In a forked steel block under a simulator cabin, this pin carries a rod end's ball and must clamp it so firmly that it can't turn on the pin. From the inner cheek's outside, the cheek is 22 mm thick with a 35 mm bore, the ball (30 bore, 37 wide) lies from 35.5 to 72.5, and behind it a fixed spacer offers a 30 mm recess 8 deep and an M12 thread beyond. An M12 x 80 socket screw clamps with 30 kN, an M8 set screw comes in across the middle of the cheek, and the rod loads the ball with up to 21 kN. The far side is closed, so the pin must also come out the way it went in; 120 a year.

To clamp the ball, the pin needs a shoulder that can move toward the spacer. It therefore slides in the cheek with 0.03 mm of play, and the screw's pull goes into the ball and doesn't bend the fork.

It is turned from 42CrMo4, 79 mm long. The 35 mm body ends in a shoulder against the ball, and a 30 mm nose runs through the ball and 7 mm into the spacer, so the load is carried on both sides. With 21 kN on the ball, the hollow nose bends to about 110 MPa, which 42CrMo4 carries easily.

A 13.5 mm hole runs right through for the screw, whose head seats 16 mm deep in the pin. The mouth of that counterbore is tapped M22 x 1.5 for a puller, because nothing can push from the far side.

A groove, 10 wide and 1.5 deep, takes the set screw. Any burr it raises stays below the sliding surface.

The model, in FreeCAD:

```python
"""Upper pin. It slides in the inner cheek, so its screw draws shoulder, ball and spacer tight without bending the cheeks; a set screw then locks it by the groove. z = 0 is the pin's outer end, 0.5 inside the cheek's outside."""

import FreeCAD as App
import Part
from FreeCAD import Vector

EDGE = 0.5  # lead-in on shafts and bores
SLIP = 0.03  # a sliding fit's shaft is this much under its hole
CLEAR = {3: 3.4, 4: 4.5, 5: 5.5, 6: 6.6, 8: 9, 10: 11, 12: 13.5}
FINE_PITCH = 1.5  # of the puller thread
PIN_D = 30
PIN_COLLAR_D = 35
BALL_W = 37
BLOCK_W = 108
SLOT_W = 64
UPPER_PIN_SUNK, UPPER_PIN_PILOT, UPPER_PIN_GROOVE = 0.5, 7, (32, 10)  # its tip stands so far in the spacer
UPPER_SCREW_SEAT, PULLER_THREAD = 16, (22, 10)  # M12; the mouth of its counterbore is tapped for a puller
CHEEK_Y = (BLOCK_W + SLOT_W) / 4


def half_section(outside):
    """The face that is revolved about z."""
    points = [Vector(r, 0, z) for r, z in outside]
    return Part.Face(Part.makePolygon(points + points[:1]))


def sink(d, deep):
    return Part.makeCylinder(d / 2, deep)


GROOVE_AT = BLOCK_W / 2 - CHEEK_Y - UPPER_PIN_SUNK
UPPER_PIN_SHOULDER = (BLOCK_W - BALL_W) / 2 - UPPER_PIN_SUNK
UPPER_PIN_L = UPPER_PIN_SHOULDER + BALL_W + UPPER_PIN_PILOT

collar_r = (PIN_COLLAR_D - SLIP) / 2
groove_r = UPPER_PIN_GROOVE[0] / 2
pin_r = (PIN_D - SLIP) / 2
groove_start = GROOVE_AT - UPPER_PIN_GROOVE[1] / 2
groove_end = GROOVE_AT + UPPER_PIN_GROOVE[1] / 2

UPPER_PIN = [
    (0, 0),
    (collar_r - EDGE, 0),
    (collar_r, EDGE),
    (collar_r, groove_start - EDGE),
    (collar_r - EDGE, groove_start),
    (groove_r, groove_start),
    (groove_r, groove_end),
    (collar_r - EDGE, groove_end),
    (collar_r, groove_end + EDGE),
    (collar_r, UPPER_PIN_SHOULDER - EDGE),
    (collar_r - EDGE, UPPER_PIN_SHOULDER),
    (pin_r, UPPER_PIN_SHOULDER),
    (pin_r, UPPER_PIN_L - EDGE),
    (pin_r - EDGE, UPPER_PIN_L),
    (0, UPPER_PIN_L),
]

pin = half_section(UPPER_PIN).revolve(Vector(0, 0, 0), Vector(0, 0, 1), 360)
pin = pin.cut(sink(*PULLER_THREAD))
pin = pin.cut(sink(PULLER_THREAD[0] - FINE_PITCH, UPPER_SCREW_SEAT))
pin = pin.cut(sink(CLEAR[12], UPPER_PIN_L))

result = pin.removeSplitter()
Part.show(result)
```
